Seal the joint between a robot's elbow housing and the cast cap on top of it. Both faces are milled flat. On the joint face, with x forward from its origin, the cap's rim runs from x = −72 to 108 and 77 mm to each side, with front corners of 34 mm radius. The rim is about 4.5 mm wide, with thicker bosses at six M4 screws: (−52, ±73), (20, ±73) and (98, ±36). The housing is open from x = −59 to 71 and 65 mm to each side. The screws pass through the joint, and no metal stop limits how far it closes. Coolant, some oil, and immersion to 1 m are to be expected. The cap comes off whenever the wrist's cables are unplugged. 400 a year.

No stop limits the closing, so a thick soft foam could be crushed flat at the screws. A thin, firmer sheet suits this joint better: 1 mm NBR, which stands oil and coolant, squeezed to about 0.8 mm.

The outside follows the cap's rim, 180 × 154 mm. At the sides and rear the band is 9 mm wide. That covers the 4.5 mm rim and leaves 2.75 mm of rubber inside the side screws' 4.5 mm holes. The front screws stand 10 mm in from the edge, so there the band widens to 17 mm and closes round them too. The inner edge stays outside the housing's opening everywhere, so no rubber hangs into it.

One piece, cut on a steel-rule die, has no corner joints. The six screws, 16 mm long, are put through the cap before it is lowered: their ends stand out 8 mm below it, catch the gasket's holes and keep it in place as the cap comes down.

The model, in CadQuery:

```python
"""Cap gasket."""

import cadquery as cq

GASKET_T = 1
CLEARANCE = {3: 3.4, 4: 4.5, 5: 5.5, 6: 6.6, 8: 9, 12: 13.5}

CAP_X = (-72, 108)
CAP_Y = 77
CAP_EDGE = 11
CAP_CORNER = 34  # radius of its front corners, seen from above
CAP_SPOTS = [*((x, y) for x in (-52, 20) for y in (-73, 73)), (98, -36), (98, 36)]
CAP_SCREW = 4


def cap_plan(back, front, inset=0):
    """The cap seen from above, as a plate of the gasket's thickness."""
    side, rear = CAP_Y - inset, max(CAP_EDGE + 2 - inset, 6)
    return (
        cq.Workplane("XY")
        .box(front - back - 2 * inset, 2 * side, GASKET_T, centered=(False, True, False))
        .translate((back + inset, 0, 0))
        .edges("|Z and <X").fillet(rear)
        .edges("|Z and >X").fillet(CAP_CORNER - inset)
    )


window = cap_plan(CAP_X[0], CAP_X[1] - 8, 9)
holes = cq.Workplane("XY").pushPoints(CAP_SPOTS).circle(CLEARANCE[CAP_SCREW] / 2).extrude(GASKET_T)

result = cap_plan(*CAP_X).cut(window).cut(holes)
```
